If a drive loses control, a slide's carriage runs past its stroke at 500 mm/s. This part stops it before metal meets metal. There is one at each end of the slide, round the ball screw.

From the bottom of its seat, along the screw axis:
- the seat is a bore of 28.1 mm diameter, 4 mm deep, in an aluminium end fitting;
- the carriage's end face, or the nut's flange, stands 23 mm away at the end of normal stroke and must not touch in normal running;
- the carriage face has a 22 mm hole round the screw, and the nut's screw heads begin outside 28.8 mm diameter and stand 4 mm out from its flange.

At assembly, a bearing of 19 mm outside diameter passes through the part. Energy to absorb is about 5 J, from 11 kg of moving mass and the turning screw and motor, and the work of the motor, which may go on pushing the carriage with up to 2,150 N. Expect grease and 10 to 35 °C. 800 a year.

Five joules and the motor's push, in 23 mm of length, call for an elastic ring, not a spring with fittings. I cut it from polyurethane tube of 95 Shore A, which stands grease and needs no mould.

The outside is 28 mm, which leaves 0.1 mm in the seat for glue and stays inside the nut's screw heads. The 22 mm bore lets the 19 mm bearing through and matches the hole in the carriage, so the whole ring bears on steel.

At 20 mm long, it stops 3 mm short of the carriage in normal running. Sixteen millimetres stand free of the seat. Their volume is π / 4 × (28² − 22²) × 16 = 3,770 mm³, and with the motor pushing on, a squeeze of 8 mm has to take up 5,000 + 2,150 × 8 = 22,200 N mm. So the stop puts 22,200 / 3,770 = 5.9 N mm into each cubic millimetre. At a modulus of about 50 N/mm², half the free length stores 50 × 0.5² / 2 = 6.3 N mm. I expect a squeeze of about half the free length, to be confirmed by a test at full speed with the motor pushing at its peak. Metal meets at 16 − 4 = 12 mm, when the nut's screw heads reach the end fitting.

Polyurethane keeps its volume, so at half its length a free ring would swell to 28 × √2 = 40 mm outside. The ring will therefore press on the screw heads, 0.4 mm away, and that test must also show whether they cut it.

CAD program (CadQuery, mm):

```python
"""Large buffer."""

import cadquery as cq

BUFFER, BUFFER_BORE, BUFFER_LENGTH = 28, 22, 20


def make_tube(d, bore, length):
    return cq.Workplane("XY").circle(d / 2).circle(bore / 2).extrude(length)


def make_buffer():
    """Polyurethane of 95 Shore A. Its bore passes the floating bearing."""
    return make_tube(BUFFER, BUFFER_BORE, BUFFER_LENGTH)


result = make_buffer()
```
